- Closes the electronics bay in the back of a survey drone and comes off for service.
- The outer face continues the aircraft's curved upper surface, supplied as a surface. Datum: x from the centreline, y aft.
- Skin opening: x = ±112.5, y = 112.5 to 324.5, corners 6.5 mm; the skin is 1 mm thick.
- The frame below has threaded bosses for 14 M3 button screws: x = ±34 and ±103 at y = 122 and 315; x = ±103 at y = 170, 218.5 and 267. The bosses are 8 mm across at the top, 1.1 mm under the surface, and 11 mm across from 1.6 mm down.
- A 3 mm wide foam seal runs under the edge, 0.7 mm in.
- Loads: about 50 N of suction in fast flight. The aircraft lands on its back, so the hatch also bears up to its 160 N weight at rest, and an impact that is still to be measured.
- Sun, light rain, -10 to +40 °C.
- 200 are needed each year.

The hatch must match a double-curved surface and have screw seats that each face a slightly different way. Printed PA12 gives both without a tool, and it bends before it breaks. Paint protects it from the sun.

The plate is 224 × 211 mm, which leaves a 0.5 mm gap in the opening. Its edge is 1 mm thick, like the skin, so it lies flush and leaves room for the seal. The middle is thickened to 1.6 mm over 190 × 177 mm; that area ends 2.5 mm short of the frame's bosses.

At every screw a 9 mm seat stands 0.5 mm proud, square to the local surface, so the button head sits flat. Suction is only 50 / 14 = 3.6 N per screw; the close spacing serves the seal.

Resting on the back is a mild load. Landing on a stone is not, and 1.6 mm may dent or crack there, so it needs a drop test.

The model, in CadQuery:

```python
"""Top hatch."""

import math
import cadquery as cq

KINK = 1415
NOSE_Y, SWEEP, NOSE_BLEND = 23, 22.4, 420
WING_ROWS = [  # x, trailing edge, height, depth, length of the lower nose, end of the flat belly
    (0, 670, 60, 24, 62, 420), (160, 654, 58, 24, 56, 420), (320, 602, 52, 24, 46, 416),
    (450, 546, 43, 22, 56, 340), (600, 495, 30, 17, 72, 290), (700, 483, 24, 14.5, 74, 295),
    (800, 492, 20, 13, 72, 317), (900, 514, 18, 12, 70, 345), (1050, 554, 15.5, 11, 66, 390),
    (KINK, 652, 11, 9.5, 56, 515)]
UPPER_SHAPE = (2.6, 1.0, -3.6, 1.0)  # reflexed upper side, a polynomial in the chord fraction
SKIN = 1.0
BOND = 0.1
LINING = SKIN + BOND
CHORD_STEPS = 32
THROUGH = (-100, 100)
TOP_HATCH = ((-112, 112), (113, 324))
TOP_OPENING = ((-104, 104), (121, 316))
TOP_SCREWS = [(x, y) for x in (-103, -34, 34, 103) for y in (122, 315)] + [(x, y) for x in (-103, 103) for y in (170, 218.5, 267)]


def steps(first, last, count):
    return [first + (last - first) * k / count for k in range(count + 1)]


def fair_curve(rows, column):
    """A cubic spline along the span through one column of the rows, level at its first row."""
    xs, vs = [r[0] for r in rows], [r[column] for r in rows]
    rates = [(b - a) / (q - p) for a, b, p, q in zip(vs, vs[1:], xs, xs[1:])]
    slopes = [0, *rates]
    for _ in range(30):
        for i in range(1, len(rates)):
            a, b = xs[i] - xs[i - 1], xs[i + 1] - xs[i]
            slopes[i] = (3 * (b * rates[i - 1] + a * rates[i]) - b * slopes[i - 1] - a * slopes[i + 1]) / (2 * (a + b))

    def value(x):
        x = max(abs(x), xs[0])
        k = min(sum(start <= x for start in xs), len(rates)) - 1
        h = xs[k + 1] - xs[k]
        t = (x - xs[k]) / h
        return (1 - t) ** 2 * ((1 + 2 * t) * vs[k] + t * h * slopes[k]) + t * t * ((3 - 2 * t) * vs[k + 1] + (t - 1) * h * slopes[k + 1])

    return value


trailing, crown, lower_nose, flat_end = (fair_curve(WING_ROWS, column) for column in (1, 2, 4, 5))
keel = fair_curve(WING_ROWS[2:], 3)


def leading(x):
    return NOSE_Y + math.tan(math.radians(SWEEP)) * (math.hypot(x, NOSE_BLEND) - NOSE_BLEND)


def aerofoil(x, t, side, inset=0):
    """y and z of the upper (1) or lower (-1) side at the chord fraction t squared, inset below the surface."""
    if inset:
        y, z = aerofoil(x, t, side)
        if t in (0, 1):
            return (y, z - side * inset) if t else (y + inset, z)
        (y0, z0), (y1, z1) = aerofoil(x, 0.999 * t, side), aerofoil(x, min(1.001 * t, 1), side)
        rate = side * inset / math.hypot(y1 - y0, z1 - z0)
        return y + rate * (z1 - z0), z - rate * (y1 - y0)
    u = t * t
    y = leading(x) + u * (trailing(x) - leading(x))
    if side > 0:
        return y, crown(x) * t * (1 - u) * sum(c * u ** k for k, c in enumerate(UPPER_SHAPE)) + SKIN * u
    nose = max(0, 1 - (y - leading(x)) / lower_nose(x))
    tail = max(0, (y - flat_end(x)) / (trailing(x) - flat_end(x)))
    return y, -keel(x) * math.sqrt(1 - nose ** 3) * (1 - tail ** 2 * (1.7 - 0.7 * tail)) - SKIN * tail ** 2


def height(x, y, side, inset=0):
    low, high = 0, 1
    for _ in range(20):
        t = (low + high) / 2
        found, z = aerofoil(x, t, side, inset)
        low, high = (t, high) if found < y else (low, t)
    return z


def tangent_plane(x, y, side):
    """The plane that touches the skin over x, y; its z points outward."""
    slope_x = (height(x + 1, y, side) - height(x - 1, y, side)) / 2
    slope_y = (height(x, y + 1, side) - height(x, y - 1, side)) / 2
    return cq.Plane((x, y, height(x, y, side)), (1, 0, slope_x), (-slope_x * side, -slope_y * side, side))


def fair_edge(points):
    return cq.Edge.makeSpline(points, parameters=list(range(len(points))))


def side_points(x, side, inset=0):
    return [cq.Vector(x, *aerofoil(x, k / CHORD_STEPS, side, inset)) for k in range(CHORD_STEPS + 1)]


def between(first, second):
    """The closed outline between two fair curves."""
    ends = [cq.Edge.makeLine(first[k], second[k]) for k in (-1, 0)]
    return cq.Wire.assembleEdges([fair_edge(first), ends[0], fair_edge(second), ends[1]])


def stations(span):
    return steps(*span, max(4, round((span[1] - span[0]) / 45)))


def layer(span, side, outer=0, inner=SKIN):
    """One side of the wing between two depths below its surface."""
    outlines = [between(side_points(x, side, outer), side_points(x, side, inner)) for x in stations(span)]
    return cq.Workplane(obj=cq.Solid.makeLoft(outlines))


def patch(xs, ys, r, grow=0):
    return (
        cq.Workplane("XY", origin=(sum(xs) / 2, sum(ys) / 2, THROUGH[0]))
        .rect(xs[1] - xs[0] + 2 * grow, ys[1] - ys[0] + 2 * grow)
        .extrude(THROUGH[1] - THROUGH[0])
        .edges("|Z")
        .fillet(r + grow)
    )


def rod(d, z0, z1, on):
    return cq.Workplane(on).workplane(offset=z0).circle(d / 2).extrude(z1 - z0)


doubler = layer((-130, 130), 1, SKIN / 2, 1.6).intersect(patch(*TOP_OPENING, 16, -9))

hatch = layer((-130, 130), 1).intersect(patch(*TOP_HATCH, 6)).union(doubler)
for spot in TOP_SCREWS:
    seat = tangent_plane(*spot, 1)
    hatch = hatch.union(rod(9, -LINING, 0.5, seat)).cut(rod(3.4, -5, 5, seat))

result = hatch
```
